We need 360 pivot pins a year, three for each robot arm. Each joins a rod's eye to a fork. Take z along the pin from the middle of the eye.

The fork's ears lie from 34 to 67 on both sides and are bored Ø52. On the −z side the ear's outer face has a spot face of Ø66 or more. The eye's roller bearing has a Ø40 bore, and its inner ring runs from −19 to +19 with a face about Ø49 outside. The eye around it is open to Ø59 or more.

A sleeve sits in the +z ear. It touches the inner ring at +19, is bored Ø40.04 as far as z = 50, and has an M12 thread on its axis beyond that.

The pin must hold the inner ring fast without drawing the ears together. Worst load: 110 kN across the pin, for moments. The air is oily, and the pin must come out for service.

Take the 110 kN first. Each ear carries 55 kN at about 50 mm from the middle, and the bearing spreads the load over 38 mm. That gives 55 × (50.5 − 9.5) = 2,255 N m in the Ø40 part, or about 360 MPa with its bore. Plain structural steel would be at its yield point, so the pin is turned from 42CrMo4, hardened and tempered, and ground on its seats.

An M12 screw runs through a 13.5 bore into the sleeve's thread. It pulls a Ø47 collar against the inner ring and the ring against the sleeve, so pin, ring and sleeve become one solid stack.

The ears must stay out of that clamp. The Ø51.96 shank therefore slides in its bore, and the Ø62 head stops 0.5 mm short of the ear. The tip ends at z = 47, clear of the sleeve's floor, so the collar always seats first.

For service, a pin that sticks needs something to pull on. A plain head would give nothing: the bore is smooth, only 0.5 mm is open behind the head, and a screw driven in through the sleeve would run on into the 13.5 bore. The head's outer face therefore has two M8 threads, 20 deep and 18 mm from the axis on opposite sides. There they clear the M12 screw's head by 5 mm and leave 4 mm of wall under the shank's seat. Once the M12 screw is out, a puller that stands on the ear around the head draws the pin by them.

The model, in CadQuery:

```python
"""Eye pin."""

import cadquery as cq

LEAD_IN = 0.5
SLIP = 0.04
EYE_BEARING_BORE, EYE_BEARING_WIDTH = 40, 38  # sealed double-row roller bearing SL04 5008 PP
EYE_HALF = 30
FORK_HALF = 67
PIN_SHANK = 52
PIN_HEAD = 62
PIN_COLLAR = 47
EYE_RING = EYE_BEARING_WIDTH / 2

bottom, top = -FORK_HALF - 10, 47
head_end = -FORK_HALF - 0.5
shank_end = -EYE_HALF - 1
head = PIN_HEAD / 2
shank = (PIN_SHANK - SLIP) / 2
collar = PIN_COLLAR / 2
journal = (EYE_BEARING_BORE - SLIP / 2) / 2
bore = 13.5 / 2

# The (radius, z) corners, with a lead-in at every edge
profile = [
    (bore + LEAD_IN, bottom),
    (head - LEAD_IN, bottom),
    (head, bottom + LEAD_IN),
    (head, head_end - LEAD_IN),
    (head - LEAD_IN, head_end),
    (shank, head_end),
    (shank, shank_end - LEAD_IN),
    (shank - LEAD_IN, shank_end),
    (collar, shank_end),
    (collar, -EYE_RING - LEAD_IN),
    (collar - LEAD_IN, -EYE_RING),
    (journal, -EYE_RING),
    (journal, top - LEAD_IN),
    (journal - LEAD_IN, top),
    (bore + LEAD_IN, top),
    (bore, top - LEAD_IN),
    (bore, bottom + LEAD_IN),
]

piece = cq.Workplane("XZ").polyline(profile).close().revolve(360, (0, 0), (0, 1))

# M8 tapped holes, 20 deep, for a puller
piece = (
    piece.faces("<Z")
    .workplane(origin=(0, 0, bottom))
    .pushPoints([(18, 0), (-18, 0)])
    .cboreHole(6.8, 8, 20, depth=20 + 3 * 1.25)
)

result = piece
```
